A nut keeps the seals of a sliding stick in place on top of a brass guide. A technician removes it by hand to change them. Datum: the guide's flat stop face, 14 mm across.

- Guide thread: M10 × 0.75, from 1.5 to 7.5 mm above the datum.
- A loose pusher, 8.8 mm wide, sits on the seals. The nut must hold its top at 10.4 mm when fully home, and must not be able to press it lower.
- The 4.75 mm stick passes through and must not touch.
- A 14 mm collar on the stick lands on the nut each time the stick is pushed in, with about 15 N, and may turn while it rests there. The nut must not work loose.
- Room air. Volume: 50 a year.

The nut has to be a stop as well as a screw. Its lower face tightens on the guide's flat, so the height of its inner roof is fixed and no extra turn can crush the seals. Tight on that face, it also resists being turned by the collar.

A 9.3 mm hole, the thread's core size, is drilled and then bored flat at 10.4 mm deep to form that roof, with room for the 8.8 mm pusher. The M10 × 0.75 thread runs 9.2 mm up, well past the guide's own.

The total height is 12 mm, which leaves a 1.6 mm roof for the collar to land on. Its 5.2 mm hole clears the stick by 0.225 mm a side. At 12.5 mm outside, the nut sits fully on the 14 mm face and keeps 1.25 mm of wall over the thread. It is turned from brass bar and knurled for the fingers.

CAD program (build123d, mm):

```python
"""Gland nut."""

from build123d import *

SMALL_EDGE = 0.3
GLAND_THREAD = 10
GLAND_CORE = 9.3
NUT_D, NUT_H = 12.5, 12  # screwed tight on the guide's stop face
NUT_BORE, NUT_TAP_H, NUT_DRILL_H = 5.2, 9.2, 10.4
CUT = Mode.SUBTRACT


def disc(d, z0, z1, mode=Mode.ADD):
    with Locations((0, 0, (z0 + z1) / 2)):
        Cylinder(d / 2, z1 - z0, mode=mode)


def rims(piece, d):
    """The round edges of that diameter, lowest first."""
    return piece.edges().filter_by(GeomType.CIRCLE).filter_by(lambda e: abs(2 * e.radius - d) < 0.001).sort_by(Axis.Z)


with BuildPart() as nut:
    disc(NUT_D, 0, NUT_H)  # knurled, drawn plain
    chamfer(rims(nut, NUT_D), SMALL_EDGE)
    Hole(NUT_BORE / 2)
    disc(GLAND_CORE, 0, NUT_DRILL_H, CUT)
    disc(GLAND_THREAD, 0, NUT_TAP_H, CUT)

result = nut.part
```
